At the cutting end of a 6,000 rpm spindle, this stationary cap holds the bearing outer rings and keeps coolant out. Lengths start at the nose end.

- Shaft: 59 mm diameter to 24.5 mm, then 43 mm to 29.5 mm.
- A 55 mm flinger turns from 29.5 to 38.5 mm.
- Housing: face at 34 mm, 88 mm across, with a 62.01 mm bore and four M5 tapped holes on a 74 mm circle, each 45° from the vertical.
- First outer ring: 62 mm, face at 40 mm. It must be clamped, though the bearing stack may be up to 0.62 mm short.
- Leave the first 12 mm of the nose free for a spanner.
- Coolant and chips arrive from the front; the axis is horizontal. No rubbing seal: the nose runs at 18.5 m/s.
- Quantity: 1,500 a year.

With rubbing ruled out, the bore follows the shaft in steps: 59.6, 43.6 and 55.6 mm, with 0.3 mm radial and 0.5 mm axial gaps. A 62 mm catch groove and a 59 mm gutter collect coolant, and a 2.5 mm hole drains each one downward.

Turned C45 lets spigot and inner bores be cut in one chucking, which keeps the inner gaps even. The 61.96 mm spigot reaches 0.02 mm past the nominal ring face, so the screws nip the stack. For a short stack the flange's seating face is ground back, and the cap follows the bearing.

An O-ring groove with a 59.6 mm root leaves 1.2 mm for a 1.5 mm cord, a 20% squeeze. The wall beneath it is 2 mm. Four counterbores sink the M5 heads. Two shallow lines run round the flange.

The part in build123d (millimetres):

```python
"""Front cap. Z runs toward the housing from the cap's front face, 17 mm behind the nose end; X points down."""

from build123d import *

EDGE = 0.5
BIG_EDGE = 1
BOSS_D = 88
FRONT_OD = 62
FRONT_LAND = 43
PLAY = 0.04  # spacers and spigots clear their seat's nominal size by this
CAP_L, CAP_LINES, LINE_W, LINE_DEEP = 17, (4.5, 10.5), 0.7, 0.5
SPIGOT_L, NIP = 6, 0.02  # bearings come under width, so the front flange is ground back until its spigot nips the measured stack by NIP
SEAL_ROOT = 59.6
SEAL_W = 2
GAP = 0.3
MOUTH_L = 8
WEB_L = 4
CATCH_AT, CATCH_W, CATCH_D, GUTTER_D, DRAIN_D = 3, 3.15, 62, 59, 2.5  # grooves that gather coolant round the nose and the flinger's edge
FLINGER_D = 55
SCREWS = 4
FRONT_CIRCLE = 74
SCREW_HOLE = 5.5
SCREW_SINK = 9.5
SCREW_SINK_H = 5.5
NOSE_D = 59


def turned(outline):
    """Revolves (diameter, z) corners about Z."""
    with BuildPart() as part:
        with BuildSketch(Plane.XZ):
            Polygon(*[(d / 2, z) for d, z in outline], align=None)
        revolve(axis=Axis.Z)
    return part.part


def ring(bore, outside, start, length):
    return turned([(bore, start), (outside, start), (outside, start + length), (bore, start + length)])


def screw_places(circle):
    return PolarLocations(circle / 2, SCREWS, 45)


CAP_FLANGE, CAP_END, WEB_END = CAP_L - NIP, CAP_L + SPIGOT_L, MOUTH_L + WEB_L
MOUTH_D, WEB_D, FLINGER_ROOM = NOSE_D + 2 * GAP, FRONT_LAND + 2 * GAP, FLINGER_D + 2 * GAP
CAP_OUTSIDE = [(BOSS_D - 2 * BIG_EDGE, 0), (BOSS_D, BIG_EDGE), (BOSS_D, CAP_FLANGE - EDGE), (BOSS_D - 2 * EDGE, CAP_FLANGE),
               (FRONT_OD - PLAY, CAP_FLANGE), (FRONT_OD - PLAY, CAP_END - EDGE), (FRONT_OD - PLAY - 2 * EDGE, CAP_END)]
CAP_INSIDE = [(FLINGER_ROOM, CAP_END), (FLINGER_ROOM, WEB_END), (WEB_D, WEB_END), (WEB_D, MOUTH_L), (MOUTH_D, MOUTH_L), (MOUTH_D, 0)]
SEAL_AT = CAP_L + (SPIGOT_L - SEAL_W) / 2
DRAINS = (CATCH_AT + CATCH_W / 2, WEB_END + CATCH_W / 2)

with BuildPart() as cap:
    add(turned(CAP_OUTSIDE + CAP_INSIDE))
    add(ring(NOSE_D, CATCH_D, CATCH_AT, CATCH_W), mode=Mode.SUBTRACT)
    add(ring(FLINGER_D, GUTTER_D, WEB_END, CATCH_W), mode=Mode.SUBTRACT)
    add(ring(SEAL_ROOT, FRONT_OD, SEAL_AT, SEAL_W), mode=Mode.SUBTRACT)
    for at in CAP_LINES:
        add(ring(BOSS_D - 2 * LINE_DEEP, BOSS_D, at, LINE_W), mode=Mode.SUBTRACT)
    with Locations(Rot(180, 0, 0)), screw_places(FRONT_CIRCLE):
        CounterBoreHole(SCREW_HOLE / 2, SCREW_SINK / 2, SCREW_SINK_H)
    with BuildSketch(Plane.YZ), Locations(*[(0, at) for at in DRAINS]):  # they open downward
        Circle(DRAIN_D / 2)
    extrude(amount=BOSS_D, mode=Mode.SUBTRACT)

result = cap.part
```
